This piston divides the oil in a motorcycle shock's damper, and must pass oil separately in each direction at about 1 m/s. It slides in a 46 mm bore and is clamped on an 11.97 mm rod neck between two stacks of flexible shims: the largest are 40 mm across on the lower face, which open in compression, and 36 mm on the upper face, which open in rebound. The rod below is 16 mm, and the neck has room for a piston up to 18 mm long. A bought PTFE band, 46 × 43 × 6 mm, runs on the bore over a 40 × 1.5 mm O-ring. Pressure peaks reach 75 bar, and 400 are needed a year.

Each shim stack needs a flat face, and each set of ports needs a way in past the stack on the other side. I turn the piston from 7075, drill the ports, mill feed slots and lap both faces.

Four 7.5 mm compression ports sit at 15.4 mm radius. Their outer edge is at 19.15, so the 40 mm shim overlaps by 0.85 mm, and 1.1 mm of wall is left to the O-ring groove. Four 5.5 mm rebound ports at 14 mm radius get 1.25 mm of overlap. At 1 m/s, the 1,461 mm² ring of oil passes them at about 8 and 15 m/s.

The slots are 3.5 mm deep and run out to the rim, beyond the shims. With the 6 mm band between them and 1.5 mm walls, that makes 16 mm of length. At 45.6 mm across, the body clears the bore by 0.2 mm a side and the band does the guiding.

CAD program (CadQuery, mm):

```python
"""Piston."""

import cadquery as cq

BORE = 46
RUN = 0.06
NECK_THREAD = (12, 1.25)
GLAND = {1: (0.8, 1.5), 1.5: (1.2, 2), 2: (1.6, 2.65), 2.5: (2, 3.15)}  # O-ring cord: depth and width of its groove
PISTON_D, PISTON_H, BAND_W, BAND_T, SLOT_DEPTH = 45.6, 16, 6, 1.5, 3.5
PORTS, BUMP_PORT, REBOUND_PORT = 4, (7.5, 15.4), (5.5, 14)  # diameter, radius of its place


def band(inner, outer, z, width):
    return cq.Workplane("XY", origin=(0, 0, z)).circle(outer / 2).circle(inner / 2).extrude(width)


def slots(z, count, turn, width, start, end, depth):
    """Radial slots with round ends, from radius start to end, and from z upward."""
    return (
        cq.Workplane("XY", origin=(0, 0, z))
        .polarArray((start + end) / 2, turn, 360, count)
        .slot2D(end - start + width, width)
        .extrude(depth)
    )


seat = BORE - RUN - 2 * BAND_T
piston = (
    band(NECK_THREAD[0], PISTON_D, 0, PISTON_H)
    .edges(cq.selectors.RadiusNthSelector(0)).chamfer(0.2)
    .edges(cq.selectors.RadiusNthSelector(-1)).chamfer(0.5)
    .cut(band(seat, BORE, (PISTON_H - BAND_W) / 2, BAND_W))
    .cut(band(seat - 2 * GLAND[1.5][0], BORE, (PISTON_H - GLAND[1.5][1]) / 2, GLAND[1.5][1]))
)
for (d, r), turn, z in ((BUMP_PORT, 0, PISTON_H - SLOT_DEPTH), (REBOUND_PORT, 180 / PORTS, 0)):
    ports = cq.Workplane("XY").polarArray(r, turn, 360, PORTS).circle(d / 2).extrude(PISTON_H)
    piston = piston.cut(ports).cut(slots(z, PORTS, turn, d + 0.5, r, BORE, SLOT_DEPTH))

result = piston
```
